We need the upright of a rover's camera mast, a single piece. The datum is its lower end.

- Foot: a 45.7 mm spigot, 30 mm long, with two M4 threads 15 mm up, each 60° from straight back.
- Camera head: it rests on the top at 390 mm, with a plug of 45.6 mm that goes 20 mm down. Two 2.9 mm tapping screws hold it 10 mm below the top, at the same angles as the foot's.
- Antenna boom: its collar has a 50.4 mm bore and sits at 320 mm, with an M4 screw right through from side to side.
- Cable: an 11 mm loom comes from the deck in front, climbs inside and comes out again at the front, below the head. Its edges must not chafe.

A person may push the head with 100 N, 418 mm above the datum.

Spigot and collar together point to a stock size: 50 mm tube with a 2 mm wall, whose bore is 46 mm. It only has to be sawn to 390 mm and drilled. I take 6061-T6, which is light where weight sits high.

The loom gets two 16 mm ports in the front, at 48 and 356 mm. The lower one is above the foot's spigot, which ends at 30 mm. The upper one is below the head's plug, which starts at 370. Each is wide enough for the loom with a rubber grommet round it.

The lower port is the weakest place. A push of 100 N bends the tube there with 37 N·m. With the hole taken off one side the section is about 2,400 mm³, so the stress is near 15 MPa.

The screw holes are 4.5 mm for foot and boom and 3.4 mm for the head, at the heights and angles of their mates.

The model, in CadQuery:

```python
"""Mast tube, about its own axis. X points to the rover's rear, and Z is the height above the floor: the tube's lower end, the datum, is at Z = 592."""

from math import cos, radians, sin
import cadquery as cq

CLEAR = {3: 3.4, 4: 4.5, 5: 5.5, 6: 6.6}
MAST_D = 50
MAST_WALL = 2
MAST_SEAM = 592
MAST_TOP = 982
MAST_FOOT_SCREW, MAST_CAP_SCREW, MAST_INLET, MAST_OUTLET, MAST_PORT = 607, 972, 640, 948, 16
MAST_SCREW_ANGLES = (60, 300)
BOOM_Z = 912


def polar(radius, angle):
    return radius * cos(radians(angle)), radius * sin(radians(angle))


def facing(point, way):
    """A place on a face: Z points out of the metal, as a screw's head does."""
    return cq.Plane(origin=point, xDir=(0, 0, 1), normal=way)


def holes(body, places, diameter, depth):
    for place in places:
        body = body.cut(cq.Workplane(place).circle(diameter / 2).extrude(-depth))
    return body


def round_mast(z, angles, radius=MAST_D / 2):
    return [facing((*polar(radius, angle), z), (*polar(1, angle), 0)) for angle in angles]


tube = (
    cq.Workplane("XY", origin=(0, 0, MAST_SEAM))
    .circle(MAST_D / 2)
    .circle(MAST_D / 2 - MAST_WALL)
    .extrude(MAST_TOP - MAST_SEAM)
)
tube = holes(tube, round_mast(MAST_FOOT_SCREW, MAST_SCREW_ANGLES), CLEAR[4], 6)
tube = holes(tube, round_mast(MAST_CAP_SCREW, MAST_SCREW_ANGLES), CLEAR[3], 6)
tube = holes(tube, round_mast(BOOM_Z, (90, 270)), CLEAR[4], 6)
tube = holes(tube, round_mast(MAST_INLET, [180]) + round_mast(MAST_OUTLET, [180]), MAST_PORT, 8)

result = tube
```
